In a camera gimbal, this link joins the roll motor's rotor to the pitch motor's base. From the crossing of the two axes, the rotor's face lies 16.3 mm behind; it is 18.8 mm across, with three M1.6 threads and a 1.4 mm peg hole on a 13 mm circle. The pitch base seats 13.1 mm to the side, with an 11.4 mm spigot, three M1.6 threads and a 1.4 mm peg hole on a 15.6 mm circle, and a 20 mm circuit board behind it, whose two M1.6 screws pass through the seat on a 16 mm circle. The camera, a 24.4 mm barrel, ends 12.1 mm to that side, and its window swings to 13.1 mm behind the pitch axis. The barrel is open at that end, 22.2 mm wide inside, and a 2 mm rib in it meets the pitch stops. The roll motor's fixed housing begins 22 mm behind. A lip on it, 21.4 mm across, reaches 1.9 mm further forward, and its ends must stop this link at 50 degrees of roll either way. A 1.2 mm lead, whose plug needs 3.4 mm, must pass from one motor to the other. Pitch must stop at 115 degrees down and 45 up. A knock pushes 20 N along the pitch axis. Yearly need: 10,000.

The knock bends the link with 20 x 16.3 = 326 N mm at the rotor's face, and the shape has to enclose two motors and a cable. That suits glass-filled nylon, PA6-GF30, injection moulded in one piece. The mould opens along the roll axis, and two slides form the drum from its ends.

The hub is a cup 24.4 mm across. Its front face lies 13.9 mm behind the pitch axis, clear of the window's swing, and its rim ends 0.4 mm short of the fixed housing. A 2 mm rib inside the rim meets the housing's lip at each end of roll travel. The rotor's screws bear on 4.6 mm bosses that stand through the cover's seat, so the cover stays unloaded.

An arm 8 mm high runs round behind the barrel to the drum. The way inside it is 3.8 mm high at its mouth and narrows by draft to about 3.5 mm, which still passes the plug.

The drum holds the pitch base on a 1.2 mm seat. A lip round it stands 1 mm toward the camera and rises to 1.9 mm at each end of pitch travel, where it forms the stops.

The part in CadQuery (millimetres):

```python
"""Roll arm. Hub on the roll rotor, side arm, and drum that holds the pitch motor's base.

The origin lies on the roll axis, 8 mm behind the pitch axis; x points to the drum, y to the rear and z up.
"""

import cadquery as cq
from math import cos, radians, sin, tan

DRUM_R = 12.2  # hub, drum, barrel and the roll motor's fixed housing
PITCH_Y = -8
WALL = 1.1
ROOM_R = DRUM_R - WALL
EDGE = 0.7  # chamfer of barrel, hub and caps
LEAD_IN = 0.3
GAP = 0.4  # between housings that turn
PLAY, PILOT_PLAY = 0.1, 0.15  # a side, round covers; across, on pilots
DRAFT = 0.6
SLOPE = tan(radians(DRAFT))
COVER_T, TAPE = 1, 0.05  # a cover, and its adhesive tape
FLANGE_FLAT = 8.7
SPIGOT_D = 11.4
YOKE_D = 18.8
BELL_Z = (-8, -6.4)
MOTOR_HOLE_D = 1.8
BASE_SCREW_R, BASE_SCREW_ANGLES, BASE_PEG_ANGLE = 7.8, (75, 195, 315), 135
BELL_SCREW_R, BELL_SCREW_ANGLES, BELL_PEG_ANGLE = 6.5, (0, 120, 240), 60
PEG_D = 1.35
PEG_L = 1
TAIL_ANGLE = 270
SEAT_T = 1.2
TAIL_SLOT = (1.4, 4.6)  # passes the motor's plug
LIP_R, LIP_REACH = (9.7, 10.7), 1.5  # labyrinth lip; its ends are the joint's stops
STOP_W = 2
BOARD_Z = 2
BOARD_SCREW_R, BOARD_SCREW_ANGLES, STANDOFF_D = 8, (45, 225), 3.4  # the board's screws pass the seat and go into the motor's flange
CAP_Z = 4.8
PRY_SLOT, PRY_ANGLE = (2.5, 0.4), -50
FLOOR_T = 1.4
COVER_R = 10.75
PILOT_RING = (0.9, 1)
CUP_BOSS_D = 4.6  # the rotor's screws bear on these bosses, which pass through the cover
LEAD_D = 1.2  # twelve wires of AWG 36 in a loose PTFE wrap
WAY_D = 7  # the lead's hole in a cup's floor
GRIP_W, GRIP_R = LEAD_D - 0.1, 5  # the floor pinches the lead out to this radius
CUP_TURN = 52  # of the rotor's screws against the cable way
CUP_END = BELL_Z[0] - FLOOR_T - COVER_T
FOOT_Y, ROLL_SEAT_Y = 14, 16.3  # where the fixed housing begins, and where the roll motor's base seats in it
HUB_Y = ROLL_SEAT_Y + CUP_END
DRUM_X, PITCH_SEAT_X = 12.5, 13.1
SIDE_X, SIDE_H, SIDE_CORNER_Y = PITCH_SEAT_X + CAP_Z, 8, 6.1
SIDE_LEAN, SIDE_COVER_L, SIDE_WAY_H = 33, 9, 3.8
PITCH_STOPS = (-115, 45)  # the aim, 90 down to 10 up, with room for the aircraft's tilt
PITCH_RIB_ANGLE, PITCH_LIP_H, STOP_POST_ANGLE = -15, 1, 20  # the lip is low, and rises to a post at each stop
PITCH_BASE = cq.Plane((PITCH_SEAT_X, PITCH_Y, 0), (0, 1, 0), (1, 0, 0))
ROLL_CUP = cq.Plane((0, ROLL_SEAT_Y, 0), (1, 0, 0), (0, 1, 0))
SIDE_FACE = cq.Plane((SIDE_X, SIDE_CORNER_Y, 0), (0, 0, 1), (cos(radians(SIDE_LEAN)), sin(radians(SIDE_LEAN)), 0))


def polar(radius, angle):
    return radius * cos(radians(angle)), radius * sin(radians(angle))


def circle_of(radius, angles):
    return [polar(radius, angle) for angle in angles]


def outline(points, plane="XZ"):
    return cq.Workplane(plane).polyline(points).close()


def turned(section, angle=360):
    """A section revolved about its plane's y axis."""
    return section.revolve(angle, (0, 0, 0), (0, 1, 0))


def about_z(part, angle):
    return part.rotate((0, 0, 0), (0, 0, 1), angle)


def placed(part, plane):
    return cq.Workplane(obj=part.val().moved(cq.Location(plane)))


def discs(centres, diameter, z, height):
    return cq.Workplane("XY", origin=(0, 0, z)).pushPoints(centres).circle(diameter / 2).extrude(height)


def ring_section(bore, outside, z0, z1):
    return outline([(bore / 2, z0), (outside / 2, z0), (outside / 2, z1), (bore / 2, z1)])


def arc_of(section, start, end):
    """A section in XZ turned about z from one angle to another."""
    return about_z(turned(section, end - start), start)


def lip(root, tip, start, end):
    """Labyrinth lip round a motor. The driven link's rib runs in its gap and stops at its ends."""
    return arc_of(ring_section(2 * LIP_R[0], 2 * LIP_R[1], tip, root), start, end)


def stop_angle(travel):
    """Where a lip ends, for a rib that travels so far from the middle."""
    return travel + 6


def seat_room(room_r, mouth, pocket_r, pocket_depth):
    """What a housing leaves free round a motor's base: pocket, spigot hole, screw holes, the flex tail's slot and the board's room."""
    spigot_r = (SPIGOT_D + PILOT_PLAY) / 2
    floor_r = room_r - (mouth - SEAT_T) * SLOPE
    tail_slot = (
        cq.Workplane("XY", origin=(FLANGE_FLAT + 0.1, 0, 0))
        .rect(*TAIL_SLOT)
        .extrude(SEAT_T)
        .edges("|Z")
        .fillet(0.5)
    )
    return (
        turned(outline([
            (0, -pocket_depth - 1), (pocket_r, -pocket_depth - 1), (pocket_r, 0), (spigot_r + LEAD_IN, 0), (spigot_r, LEAD_IN),
            (spigot_r, SEAT_T), (floor_r - LEAD_IN, SEAT_T), (floor_r, SEAT_T + LEAD_IN), (room_r, mouth), (0, mouth)]))
        .cut(discs(circle_of(BOARD_SCREW_R, BOARD_SCREW_ANGLES), STANDOFF_D, SEAT_T, BOARD_Z - SEAT_T))
        .cut(discs([polar(BASE_SCREW_R, BASE_PEG_ANGLE)], PEG_D, 0, -PEG_L))
        .union(discs(circle_of(BOARD_SCREW_R, BOARD_SCREW_ANGLES), MOTOR_HOLE_D, 0, BOARD_Z))
        .union(discs(circle_of(BASE_SCREW_R, BASE_SCREW_ANGLES), MOTOR_HOLE_D, 0, SEAT_T))
        .union(about_z(tail_slot, TAIL_ANGLE))
    )


def cup_room(rim, stop_at, way_w):
    """What a cup leaves free round a rotor: its inside with pilot, peg and stop rib, the screws' bosses, the lead's way and the cover's seat."""
    top, under = BELL_Z[0], CUP_END + COVER_T + TAPE
    pilot_r, step = (YOKE_D + PILOT_PLAY) / 2, top + PILOT_RING[1]
    screws = circle_of(BELL_SCREW_R, [a + CUP_TURN for a in BELL_SCREW_ANGLES])
    rib_l, spread = 2 * (ROOM_R - LIP_R[0] - 0.2), 2 * (rim - step) * SLOPE
    rib = (
        cq.Workplane("XY", origin=(ROOM_R, 0, rim))
        .rect(rib_l, STOP_W)
        .workplane(offset=step - rim)
        .rect(rib_l + spread, STOP_W + spread)
        .loft()
    )
    grip = cq.Workplane("XY", origin=(0, 0, under)).box(GRIP_R, GRIP_W, top - under, centered=(False, True, False))
    way = cq.Workplane("XY", origin=(GRIP_R, 0, under)).box(
        COVER_R - 0.35 - GRIP_R, way_w, step - under, centered=(False, True, False))
    return (
        turned(outline([
            (0, CUP_END), (COVER_R + PLAY, CUP_END), (COVER_R + PLAY, under), (WAY_D / 2, under), (WAY_D / 2, top), (pilot_r, top),
            (pilot_r, step - LEAD_IN), (pilot_r + LEAD_IN, step), (ROOM_R - (rim - step) * SLOPE, step), (ROOM_R, rim), (0, rim)]))
        .cut(about_z(rib, stop_at))
        .cut(discs([polar(BELL_SCREW_R, BELL_PEG_ANGLE + CUP_TURN)], PEG_D, top, PEG_L))
        .cut(discs(screws, CUP_BOSS_D, CUP_END, under - CUP_END))
        .union(discs(screws, MOTOR_HOLE_D, CUP_END, top - CUP_END))
        .union(grip)
        .union(way)
    )


def pry_slot():
    """In the rim under an end cap, for the blade that lifts it."""
    slot = cq.Workplane("XY", origin=(DRUM_R, 0, CAP_Z - PRY_SLOT[1])).box(3, PRY_SLOT[0], 1, centered=(True, True, False))
    return about_z(slot, PRY_ANGLE)


def drafted_band(width, start, end):
    """A band about the y axis that narrows in z from start to end by the draft."""
    narrow = width / 2 - abs(end - start) * SLOPE
    return outline([(-width / 2, start), (width / 2, start), (narrow, end), (-narrow, end)], "ZY").extrude(2 * SIDE_X, both=True)


def side_channel():
    """Cable way from the hub through the side arm into the drum."""
    floor, wall, rim = HUB_Y + COVER_T + TAPE, PITCH_SEAT_X + SEAT_T, FOOT_Y + 1
    return (
        outline([(COVER_R - 1, floor), (DRUM_X, floor), (wall + 0.2, HUB_Y - 1.5), (wall + 0.3, 1), (SIDE_X - 1.1, 1),
                 (SIDE_X - 0.9, rim), (COVER_R - 1.2, rim)], "XY")
        .extrude(SIDE_H, both=True)
        .intersect(drafted_band(SIDE_WAY_H, rim + 1, 0))
        .edges()
        .filter(lambda e: e.Length() > SIDE_WAY_H + 1 and e.BoundingBox().xmin > SIDE_X - 1.2)
        .fillet(1)
    )


rim, inner, root = FOOT_Y - GAP, PITCH_Y + DRUM_R + GAP, DRUM_X - PITCH_SEAT_X
down, up = PITCH_RIB_ANGLE + stop_angle(-PITCH_STOPS[0]), PITCH_RIB_ANGLE + 360 - stop_angle(PITCH_STOPS[1])
cover = [SIDE_FACE.toWorldCoords((0, y, -COVER_T)) for y in (0, -SIDE_COVER_L - 0.5)]

side = (
    outline([(DRUM_X, 0), (SIDE_X, 0), (SIDE_X, SIDE_CORNER_Y), *[(p.x, p.y) for p in cover], (COVER_R - 1, cover[1].y),
             (COVER_R - 1, HUB_Y + EDGE), (DRUM_X - 1, HUB_Y + EDGE), (DRUM_X - 1, inner), (DRUM_X, inner)], "XY")
    .extrude(SIDE_H, both=True)
    .intersect(drafted_band(SIDE_H + 0.1, -1, rim))
)
hub = turned(outline([(0, HUB_Y), (DRUM_R - EDGE, HUB_Y), (DRUM_R, HUB_Y + EDGE),
                      (DRUM_R - (rim - HUB_Y - EDGE) * SLOPE, rim), (0, rim)], "XY"))
drum = cq.Workplane(PITCH_BASE).workplane(offset=CAP_Z).circle(DRUM_R).extrude(DRUM_X - SIDE_X)
post_gap = arc_of(ring_section(2 * LIP_R[0] - 1, 2 * LIP_R[1] + 1, root - 3, root - PITCH_LIP_H),
                  down + STOP_POST_ANGLE, up - STOP_POST_ANGLE)

result = (
    side.union(hub)
    .union(drum)
    .cut(placed(cup_room(rim - ROLL_SEAT_Y, -90, SIDE_WAY_H - 0.2), ROLL_CUP))
    .cut(placed(seat_room(ROOM_R, CAP_Z, LIP_R[0], PITCH_SEAT_X - DRUM_X), PITCH_BASE))
    .union(placed(lip(root, root - GAP - LIP_REACH, down, up), PITCH_BASE))
    .cut(placed(post_gap, PITCH_BASE))
    .cut(side_channel())
    .cut(placed(pry_slot(), PITCH_BASE))
)
```
